- A small free-running wheel that carries the front of a floor robot over hard floors.
- Its axis lies level, 8 mm above the floor, on a fixed 2 mm steel pin.
- The cheeks that hold the pin are 8.8 mm apart, and a plate passes 17.4 mm above the floor.
- Load: about 1 N running, 4 N at worst. Speed 0.22 m/s, with frequent sharp turns about a vertical axis 5 mm ahead of the pin.
- Dry, with dust and hair; it must not mark the floor, and nobody will oil it.
- 100,000 a year.

The axis height fixes the diameter at 16 mm, and 0.22 m/s then means about 260 rpm. On the pin, 4 N over 2 × 8 mm is 0.25 MPa, so a plain bore is enough. Acetal runs dry on steel and rolls smoothly, so the whole roller is one injection moulding with a 2.2 bore.

The tread is crowned, 0.5 mm higher in the middle than at its edges. It touches the floor in a narrow line, which scrubs less when the roller is swung round, and the edges are rounded.

The hub is 8 wide and the rim 7.4, so only the small hub can rub on the cheeks, and hair has less to wedge against. Between them a 2 mm web keeps every section near 2 mm. The crown is also where the mould parts, so both sides draw freely.

The part in CadQuery (millimetres):

```python
"""Caster roller, drawn about its middle, with its axis along z; in use the axis lies level, 8 mm above the floor."""

import cadquery as cq

PIN_FREE = 2.2
ROLLER_D = 16
ROLLER_W = 8

r, half = ROLLER_D / 2, ROLLER_W / 2
upper = [(PIN_FREE / 2, half), (2.7, half), (2.8, 1), (r - 2.4, 1), (r - 2.3, half - 0.3), (r - 0.5, half - 0.3)]
lower = [(x, -z) for x, z in upper[::-1]]

roller = (
    cq.Workplane("XZ")
    .polyline([*upper, (r, 0), *lower])
    .close()
    .revolve(360, (0, 0, 0), (0, 1, 0))
)

# the two rims beside the tread are rounded
result = roller.edges(cq.selectors.RadiusNthSelector(-2)).fillet(1)
```
